- Holds a round window on the front of a vacuum chamber's door; it is the part that the user looks through.
- Datum: the door's outer face, at the window's centre.
- Window: glass disc 50 × 6, standing 3 proud of the door, on an O-ring. The hole behind it is 32 across.
- A soft cushion, 50 across and 1 thick, lies on the glass and should be pressed to 0.85.
- Door: M5 threads at (±24, ±24), 7.8 deep.
- Air pressure pushes the glass inward, onto the door. The ring must hold it on its O-ring when there is no vacuum.
- Tightening the screws must not be able to crack the glass.
- Wiped with isopropanol; no sharp edges or standing screw heads. 150 a year.

Since the air presses the glass away from it, the ring carries little load. Its real task is to clamp glass by a fixed amount. So it seats flat on the door, and a recess 3.85 deep (3 of glass plus 0.85 of cushion) sets the squeeze however hard the screws are turned. The recess is 50.6 across, 0.3 clear all round.

It is turned from a sawn slice of 6061, then drilled. The bore of 32 matches the door's hole. At 12 thick, counterbores of 10 × 6.5 bury the 5 mm screw heads and leave 5.5 under them. The screws lie 34 from the centre, so an outside diameter of 84 keeps at least 2 mm of metal beyond each counterbore.

Both front edges are chamfered 0.8. The ring is powder coated, with its whole back masked, seat and recess: a coat of 0.08 on the seat would lift the ring and take half of the cushion's squeeze of 0.15. The door is painted too, and must be masked under the ring for the same reason.

CAD program (build123d, mm):

```python
"""Viewport ring."""

from build123d import *

CLEARANCE = {2.5: 2.9, 3: 3.4, 4: 4.5, 5: 5.5, 6: 6.6}
RING_D, RING_T, SIGHT_D, RING_SINK_D, RING_SINK = 84, 12, 32, 10, 6.5
RING_SCREWS = [(x, y) for x in (-24, 24) for y in (-24, 24)]
WINDOW_D = 50
WINDOW_T = 6
WINDOW_SUNK = 3
WINDOW_PLAY = 0.3
CUSHION_FITTED = 0.85
UP = (Align.CENTER, Align.CENTER, Align.MIN)
CUT = Mode.SUBTRACT

with BuildPart() as ring:
    Cylinder(RING_D / 2, RING_T, align=UP)
    Hole(SIGHT_D / 2)
    chamfer(ring.edges().group_by(Axis.Z)[-1], 0.8)
    Cylinder(WINDOW_D / 2 + WINDOW_PLAY, WINDOW_T - WINDOW_SUNK + CUSHION_FITTED, align=UP, mode=CUT)
    with Locations(*[(x, y, RING_T) for x, y in RING_SCREWS]):
        CounterBoreHole(CLEARANCE[5] / 2, RING_SINK_D / 2, RING_SINK)

result = ring.part
```
